- Makes a vise's moving jaw follow the lead screw when the screw is backed out.
- Datum: screw axis.
- Screw: groove 16 mm in diameter and 7.6 mm long; the shank beside it is 20 mm.
- The part goes in from below, after the screw is in place, through a gap in the slide's lower wall 32 mm wide and 7 mm long. The slide is 34 mm wide inside.
- It bears on a flat wall of the jaw, at right angles to the axis. The slide's gap starts at this wall. While the vise clamps, the screw's groove runs from 0.8 mm behind the wall's face to 6.8 mm in front of it.
- An M6 x 20 cap screw comes through that wall 26.5 mm below the axis, and its last 6 mm stand out.
- The jaw's underside is about 37 mm below the axis; nothing may hang out.
- Load: the drag of the jaw and slide on opening, none while clamping.
- 4,000 a year; greased, out of sight.

Since the screw is already in place, the part must straddle it from below: a horseshoe with its open end up. A flat shape of one thickness is quickest cut by laser from S235 plate, then drilled and tapped.

The plate is 6 mm thick. That fits the 7 mm gap and leaves 0.8 mm each side in the groove, so it stays clear of the flanks while the vise clamps. Its fork is 16.6 mm wide, 0.3 mm clear of the groove's bottom on each side, and too narrow for the 20 mm shank to pull through.

At 30 mm wide it passes the gap with 1 mm each side and keeps legs of 6.7 mm. They end 8 mm above the axis, with rounded inner corners to find the groove.

The M6 thread lies 26.5 mm below the axis and uses the full thickness. The lower edge, at 34 mm, stays inside the jaw.

The part in CadQuery (millimetres):

```python
"""Retainer. A horseshoe plate; its origin lies on the screw's axis."""

import cadquery as cq

M6_TAP = (5, 6, 12, 14)
KEEP_DROP = 26.5
NECK_D = 16
KEEP_T, KEEP_W, KEEP_TOP, KEEP_BOTTOM, KEEP_R, KEEP_PLAY = 6, 30, 8, 34, 2, 0.3

plate = (
    cq.Workplane("XY")
    .moveTo(0, (KEEP_TOP - KEEP_BOTTOM) / 2)
    .rect(KEEP_W, KEEP_BOTTOM + KEEP_TOP)
    .extrude(KEEP_T)
    .edges("|Z")
    .fillet(KEEP_R)
)

neck = NECK_D + 2 * KEEP_PLAY
plate = (
    plate.moveTo(0, KEEP_TOP)
    .slot2D(2 * KEEP_TOP + neck, neck, 90)
    .cutBlind(KEEP_T)
)

# lead-in
plate = (
    plate.edges("|Z")
    .edges(
        cq.selectors.BoxSelector(
            (-neck / 2 - 1, KEEP_TOP - 1, 0), (neck / 2 + 1, KEEP_TOP + 1, KEEP_T)
        )
    )
    .fillet(KEEP_R)
)

plate = plate.moveTo(0, -KEEP_DROP).circle(M6_TAP[1] / 2).cutBlind(KEEP_T)

result = plate
```
